We need the left wall of a plate sealer's press frame. It ties the bridge above to the deck below and takes 100 N of the sealing force, at y = 16.5. Datum: midplane, the front housing's seat (y = 0, rearwards) and the bench. Inner face at x = −79.5; the cover starts at −83.3.

- M3 threads: base y = 25, 125, 225, z = 35; deck y = 20, 105, 190, z = 82; bridge y = 17.5, 27.5, z = 302, with 3 mm dowels at y = 8.5, 36.5.
- Housing screw, 4.2 mm: x = −50, z = 332.
- Drawer mouth, z = 94 to 164: line it forward to y = −50.
- Baffle, 3 mm thick, at y = −33.5: tabs 12 mm high at z = 174 and 206.
- Cleaning door: hooks and screw occupy y = 4 to 98, z = 114 to 178. Its 10 mm tongue moves between y = 124 and 130.2 at z = 146.
- Door switch: M3 at (y, z) = (120.15, 128.6) and (109.85, 150.8).
- Earth wire: M4 press-in stud at (y, z) = (152, 145), pointing inwards.
- Mains leads: cable ties on the inner face at (y, z) = (150, 200) and (140, 166).

Yearly need: 1,500.

The cleaning door needs a large hole right beside the load path, so the steel in front of it decides the strength. Suppose only the 33 mm between baffle slots and door opening carried the 100 N, 32 mm off its centre. In 1.5 mm sheet that gives 100 / (33 × 1.5) + 100 × 32 / (1.5 × 33² / 6) = 14 MPa, which is little for DC01.

The wall is one laser-cut, powder-coated sheet with a single bend: a tab at the top front that takes the housing's screw. A nose runs forward to line the drawer's mouth.

The door opening is 100 × 68 mm, which clears the hooks and the screw. A separate 8.5 × 12 mm slot passes the tongue through its whole travel. The switch screws go into clinch nuts in 4.2 mm holes, because 1.5 mm is thin for M3 threads.

The earth stud is pressed into a 4 mm hole. The powder coat must be masked round it on the inner face, 10 mm across, because the earth wire's washer and lug need bare steel. Each cable tie has four 4.5 mm square slots, so it can run either way.

The dowel holes are 3.1 mm and place the bridge. They must be plugged during coating, because 0.06 mm of powder all round would leave 2.98 mm for a 3 mm dowel. The screw holes have 0.4 mm of play. The upper rear corner is cut away, as no press load runs there.

The part in build123d (millimetres):

```python
"""Left cheek."""

from build123d import *

FLOOR = 24
BEZEL_SCREWS = [(s * x, z) for x, z in ((70, 37), (50, 332)) for s in (1, -1)]
MOUTH_TOP = 164
PLATE_T = 3
CHEEK_T = 1.5
INSIDE = 79.5
CHEEK_END, CHEEK_TOP = 243, 342
BASE_SCREWS = [(y, 35) for y in (25, 125, 225)]
DECK_SCREWS = [(y, 82) for y in (20, 105, 190)]
DOOR = (80, 64)
DOOR_Y = 48
DOOR_Z = 146
DOOR_SLIDE = 5
TONGUE_Y = 124
TONGUE_W = 10
TONGUE_SLOT, TONGUE_SLOT_Y = (DOOR_SLIDE + 3.5, TONGUE_W + 2), TONGUE_Y + DOOR_SLIDE / 2
V3_HOLES = [(-11.1, 5.15), (11.1, -5.15)]
V3_PLUNGER = (6.3, 9)
INTERLOCK_Y, INTERLOCK_Z = TONGUE_Y - V3_PLUNGER[1], DOOR_Z - V3_PLUNGER[0]
INTERLOCK_SCREWS = [(INTERLOCK_Y + y, INTERLOCK_Z + z) for z, y in V3_HOLES]
BAFFLE_Y, BAFFLE_Z, BAFFLE_T, BAFFLE_TABS, BAFFLE_TAB = -33.5, (157, 222), 3, (174, 206), 12
STROKE = 134
TRAY_Z = 105
TRAY_UNDER = TRAY_Z - PLATE_T
NEST_Y = -117.5
PRESS_Y = NEST_Y + STROKE
GUIDE_H = 10
DECK_Z = TRAY_UNDER - GUIDE_H
BRIDGE_Z = 298
BRIDGE_T = 8
BRIDGE_SCREWS = (1, 11)
DOWELS = (-8, 20)
LEFT_STUD = (-INSIDE, 152, 145)
TIES = {"panel 1": (20, 236), "panel 2": (75, 236), "probe": (92, 268), "forks": (80, 298), "motor": (80, 326), "key 1": (120, 148), "key 2": (106, 200), "drawer 1": (120, 58), "drawer 2": (232, 85), "drawer 3": (232, 160)}
CHEEK_TIES = {1: list(TIES.values()), -1: [(150, 200), (140, 166)]}
RIGHT = (1, 0, 0)
BACK = (0, 1, 0)
FRONT = (0, -1, 0)
UP = (0, 0, 1)
BELOW = (Align.CENTER, Align.CENTER, Align.MAX)


def on(point, axis=UP, x=None):
    return Plane(point, x or (BACK if axis[0] else RIGHT), axis).location


def holes(points, axis, d, depth):
    """Holes into a face that looks along axis."""
    with Locations(*[on(p, axis) for p in points]):
        Cylinder(d / 2, depth, align=BELOW, mode=Mode.SUBTRACT)


def flange(corner, out, up, width, height, t, r=None):
    """A square bend and its leg; corner is the middle of the outside corner line."""
    r = r or t
    with BuildPart() as leg:
        with BuildSketch(Plane(corner, out, Vector(out).cross(Vector(up)))):
            with Locations((-r - t, r + t)):
                Circle(r + t)
                Circle(r, mode=Mode.SUBTRACT)
                Rectangle(r + t, r + t, align=(Align.MIN, Align.MAX), mode=Mode.INTERSECT)
            with Locations((0, r + t)):
                Rectangle(t, height - r - t, align=(Align.MAX, Align.MIN))
        extrude(amount=width / 2, both=True)
    return leg.part


def cheek(s, rear):
    """A side of the press frame, whose nose lines the drawer's mouth."""
    t, out = CHEEK_T, (s, 0, 0)
    nose = [(2 * t, BAFFLE_Z[1]), (BAFFLE_Y - 7, BAFFLE_Z[1]), (BAFFLE_Y - 7, MOUTH_TOP + 4), (-50, MOUTH_TOP + 4), (-50, DECK_Z - 3), (2 * t, DECK_Z - 3)]
    with BuildPart() as side:
        with BuildSketch(Plane.YZ.offset(s * (INSIDE + t / 2))) as web:
            Polygon((2 * t, FLOOR + 4), (CHEEK_END, FLOOR + 4), *rear, (2 * t, CHEEK_TOP), *nose, align=None)
            fillet([v for v in web.vertices() if v.Y < CHEEK_TOP or v.X > 2 * t], 3)
            with Locations(*CHEEK_TIES[s]):
                with GridLocations(8, 8, 2, 2):
                    Rectangle(4.5, 4.5, mode=Mode.SUBTRACT)
            with Locations(*[(BAFFLE_Y, z) for z in BAFFLE_TABS]):
                Rectangle(BAFFLE_T + 0.3, BAFFLE_TAB + 0.4, mode=Mode.SUBTRACT)
            if s < 0:
                with Locations((DOOR_Y + 3, DOOR_Z)):
                    RectangleRounded(DOOR[0] + 20, DOOR[1] + 4, 4, mode=Mode.SUBTRACT)
                with Locations((TONGUE_SLOT_Y, DOOR_Z)):
                    Rectangle(*TONGUE_SLOT, mode=Mode.SUBTRACT)
        extrude(amount=t / 2, both=True)
        x = s * (INSIDE + t)
        add(flange((x, 0, CHEEK_TOP - 10), FRONT, (-s, 0, 0), 20, 37, t))
        holes([(s * BEZEL_SCREWS[2][0], 0, BEZEL_SCREWS[2][1])], FRONT, 4.6, t)
        holes([(x, y, z) for y, z in BASE_SCREWS + DECK_SCREWS], out, 3.4, t)
        holes([(x, PRESS_Y + y, BRIDGE_Z + BRIDGE_T / 2) for y in BRIDGE_SCREWS], out, 3.4, t)
        holes([(x, PRESS_Y + y, BRIDGE_Z + BRIDGE_T / 2) for y in DOWELS], out, 3.1, t)
    return side.part


with BuildPart() as side:
    add(cheek(-1, [(CHEEK_END, DECK_Z + 5), (165, DECK_Z + 5), (165, 215), (60, CHEEK_TOP)]))
    holes([LEFT_STUD], RIGHT, 4, CHEEK_T)
    holes([(-INSIDE, y, z) for y, z in INTERLOCK_SCREWS], RIGHT, 4.2, CHEEK_T)

result = side.part
```
